A table slide sits below deck level in a screw-driving robot, and loose screws must not fall onto its drive belt or roll into the slide. This guard covers the belt's return run and closes that side of the slide's bed.

Datum: middle of the rail seat; x toward the belt, z up.
- Bed side face at x 72, from z −16 to 0, with M4 threads at z −8 and y −200, −80, 40 and 160.
- Cross members stand at both ends, 482 mm apart. On the right-hand slide, the head of an M4 screw that holds the front console stands 4 mm out of the front one, at x 81 and z 14.
- Belt and pulley reach x 54 and z 17.
- The belt's tensioning fork reaches x 47.
- Deck panel: edge at x 49.5, underside at z 22.2, top at z 27.
- The moving saddle passes above z 35, and inside x 46 lower down.

A barrier about 7 mm above the deck stops rolling screws. The guard must be earthed through the bed and come off for motor changes. 400 a year.

One strip of 1.21 mm steel with two opposite bends does all three jobs. The flat roof lies at z 20.5 to 21.7, above the pulley and half a millimetre under the deck. Its inner edge folds up at x 47.5, in the gap between fork and deck panel, and ends at z 34. That makes a kerb 7 mm above the deck and leaves 1 mm under the saddle. The outer edge folds down over the bed's side to z −14 and carries four M4 clearance holes.

At 481 mm long it drops between the cross members with half a millimetre at each end. Once the deck panel is out, four screws free it to pull off sideways. On the right-hand slide the console screw at x 81 must come out first, because its head overlaps the guard's end by 3.5 mm and would stop it after 4 mm.

Laser cutting and folding need no special tool for 400 pieces. Both bends have an inside radius of one thickness. The part is powder coated, but the strip that touches the bed is masked, so the screws clamp bare steel to the earthed bed.

CAD program (CadQuery, mm):

```python
"""Y belt guard. It roofs the belt's return run and rises to a kerb. Here z = 0 is the roof's underside, 20.5 above the rail seat."""

import cadquery as cq

THIN = 1.21
CLEAR = {3: 3.4, 4: 4.5, 5: 5.5, 6: 6.6, 8: 9}  # ISO 273 medium
BASE_L = 506
CROSS_T = 12
BED_XS = (-47.5, 72)
BED_L = BASE_L - 2 * CROSS_T
BED_T = 16
GUARD_L, GUARD_FOOT, GUARD_ROOF, KERB_TOP = BED_L - 1, -14, 20.5, 34
GUARD_SCREW_YS = [-20 + (k - 1.5) * 120 for k in range(4)]

inside = -BED_XS[0]
outside = BED_XS[1] + THIN
top = KERB_TOP - GUARD_ROOF
foot = GUARD_FOOT - GUARD_ROOF

# A folded sheet, with bends of radius THIN inside and 2 * THIN outside
guard = (
    cq.Workplane("XZ")
    .moveTo(inside, top)
    .lineTo(inside, 2 * THIN)
    .tangentArcPoint((2 * THIN, -2 * THIN))
    .lineTo(outside - 2 * THIN, 0)
    .tangentArcPoint((THIN, -THIN))
    .lineTo(outside - THIN, foot)
    .lineTo(outside, foot)
    .lineTo(outside, -THIN)
    .tangentArcPoint((-2 * THIN, 2 * THIN))
    .lineTo(inside + 2 * THIN, THIN)
    .tangentArcPoint((-THIN, THIN))
    .lineTo(inside + THIN, top)
    .close()
    .extrude(GUARD_L / 2, both=True)
)

screw_holes = (
    cq.Workplane("YZ", origin=(outside, 0, 0))
    .pushPoints([(y, -BED_T / 2 - GUARD_ROOF) for y in GUARD_SCREW_YS])
    .circle(CLEAR[4] / 2)
    .extrude(-THIN)
)

result = guard.cut(screw_holes)
```
